- Carries two cable connector boxes side by side on the foot of a robot.
- Datum: robot axis x = y = 0, z = 0 at the foot's underside; y points out toward the boxes.
- Foot: a milled shelf at z = 26, from y = 252 outward, with M8 threads at x = −110, 0 and 110, y = 282.
- Boxes: each 134 wide and 190 high, with flat backs at y = 259, centred on x = ±71, z = 155. M5 screws come from inside them at x = ±41 and ±101, z = 138 and 231.
- A conduit elbow 50 across leaves each back at x = ±71, z = 100. Box and elbow arrive together from the side.
- A round drum cover of radius 250 stands behind; no tool gets in there.
- Each box weighs about 3 kg. A snagged cable may pull 300 N outward at z = 155.
- Wet floor, 200 a year.

One L of 5 mm S235 does the job: laser-cut, bent once and powder-coated. Its foot lies on the shelf under three M8 screws, and its upright stands 4 mm clear of the drum cover. Nuts can't be reached back there, so the eight M5 holes are tapped in the sheet. That gives 5 mm of thread, one diameter, and a box comes off by itself.

The elbows arrive with their boxes, so closed holes won't do. Two notches 54 mm high run in from the side edges and end round the elbows. They leave a neck 88 mm wide, which is the weak place. With 300 N at box height and the boxes' own weight, it bends at just under 60 MPa. The cable pulls on one box only, 71 mm off the middle, so it also twists the neck by 21 N m, which adds a shear of just under 30 MPa. Together that comes to about 76 MPa, a third of the yield strength. The bend has an inside radius of 5 mm, equal to the thickness.

CAD program (CadQuery, mm):

```python
"""Box bracket."""

import cadquery as cq

CLEAR = {3: 3.4, 4: 4.5, 5: 5.5, 6: 6.6, 8: 9, 10: 11, 12: 13.5, 16: 17.5, 20: 22}
FOOT_SHELF_Z = 26
BRACKET_Y, BRACKET_T, BRACKET_W, BRACKET_TOP, BRACKET_FOOT = 254, 5, 280, 255, 298
BOX_X, BOX_Z, BOX_OUTLET = 71, 155, -55
CONDUIT_D = 42  # motor leads
BRACKET_SCREWS_M = 8
BRACKET_SCREWS = [(x, BRACKET_FOOT - 16) for x in (-110, 0, 110)]
BOX_SCREWS_M = 5
BOX_SCREWS = [(box + x, BOX_Z + z) for box in (-BOX_X, BOX_X) for x in (-30, 30) for z in (-17, 76)]  # from inside, so a box comes off by itself

y, z, t = BRACKET_Y, FOOT_SHELF_Z, BRACKET_T
foot_top = cq.Workplane("XY", origin=(0, 0, z + t))
back = cq.Workplane("XZ", origin=(0, y, 0))

bracket = (
    cq.Workplane("YZ", origin=(-BRACKET_W / 2, 0, 0))
    .polyline([(y, z), (BRACKET_FOOT, z), (BRACKET_FOOT, z + t), (y + t, z + t), (y + t, BRACKET_TOP), (y, BRACKET_TOP)])
    .close()
    .extrude(BRACKET_W)
)
bracket = bracket.edges("|X and <Y and <Z").fillet(2 * t)
bracket = bracket.edges(cq.selectors.NearestToPointSelector((0, y + t, z + t))).fillet(t)

bracket = bracket.copyWorkplane(foot_top).pushPoints(BRACKET_SCREWS).hole(CLEAR[BRACKET_SCREWS_M])

# The conduit elbows slide into the notches from the sides.
notch_h = CONDUIT_D + 12
bracket = (
    bracket.copyWorkplane(back)
    .pushPoints([(x, BOX_Z + BOX_OUTLET) for x in (-BRACKET_W / 2, BRACKET_W / 2)])
    .slot2D(BRACKET_W - 2 * BOX_X + notch_h, notch_h)
    .cutBlind(-t)
)

bracket = bracket.copyWorkplane(back).pushPoints(BOX_SCREWS).hole(BOX_SCREWS_M)

result = bracket
```
